Four battery packs of 2.5 kg each lie in two layers on a drone's aluminium floor, and need something under them that spares their wrapping. Together they cover 182 by 206, centred on the origin.

Screw heads stand up from the floor below them: M3 heads, 5.7 across and 1.65 high, at (±40, ±38), and M4 heads, 7.6 across and 2.2 high, at (±67.3, ±100). Two belts come up through the floor close beside the packs, with their inner faces at x = ±91, and are pulled tight over the top. The floor has large windows, so the support is not continuous: about 11 000 mm² of metal is left under the packs.

Packs are changed after every flight. There is room for up to 7 mm of height. The bay is dry. We build 40 aircraft a year, with one of these in each.

The packs need a soft, even bed that takes up the floor's windows and edges. A sheet of foam does that. I make it 5 thick, more than twice the tallest screw head: a pack comes down onto steel only if the foam is crushed by 2.8, which is over half. A soft open-cell foam could let that happen when the belts are tight. I reckon with 100 N in each belt, which pulls down on both sides, and 98 N of weight: about 500 N on the 10 000 mm² of foam that bears on metal, or 0.05 MPa. So it is to be closed-cell polyethylene foam of 45 kg/m³, which takes over 0.1 MPa to be halved.

Over each head there is a 10 mm hole. Without the holes the foam would be crushed by up to 2.2 there, and the pack would rest on eight hard spots. The four outer holes lie so near the ends that they break out as notches, which does no harm.

The outline is 180 by 205, slightly smaller than the packs. That keeps its long edges 1 mm clear of the belts, and no edge stands out to be caught as a pack drops in. Corners are rounded at 3. It is cut by laser from flat sheet, so neither the holes nor the outline need a tool.

The model, in FreeCAD:

```python
"""Battery mat."""

import FreeCAD as App
import Part
from FreeCAD import Vector

ARMS = range(6)  # 0 right, then anticlockwise from above
BLOCK_R = 160
BLOCK_T = 22
BLOCK_BOLTS = 42
BLOCK_MID = BLOCK_R + BLOCK_T / 2
SPACER_Y = 100
PACK = (91, 206, 66)
MAT_T = 5
BAY_X = PACK[0]
BAY_Y = PACK[1] / 2
BOARD_SCREWS = (40, 38)


def corners(x, y):
    return [(sx * x, sy * y) for sx in (1, -1) for sy in (1, -1)]


BLOCK_HOLES = [(p.x, p.y) for k in ARMS for s in (1, -1) for p in [App.Rotation(Vector(0, 0, 1), 60 * k).multVec(Vector(BLOCK_MID, s * BLOCK_BOLTS / 2, 0))]]
RAIL_SPACERS = [BLOCK_HOLES[11], BLOCK_HOLES[8]]  # only their x is used here, 67.3 and -67.3: the M4 heads stand at it
BELLY_SPACERS = [(x, y) for y in (-SPACER_Y, SPACER_Y) for x, _ in RAIL_SPACERS]

width = 2 * BAY_X - 2
length = 2 * BAY_Y - 1
mat = Part.makeBox(width, length, MAT_T, Vector(-width / 2, -length / 2, 0))
mat = mat.makeFillet(3, [e for e in mat.Edges if e.BoundBox.ZLength > MAT_T / 2])

holes = [Part.makeCylinder(5, MAT_T + 2, Vector(x, y, -1)) for x, y in corners(*BOARD_SCREWS) + BELLY_SPACERS]
mat = mat.cut(holes)

result = mat
Part.show(result)
```
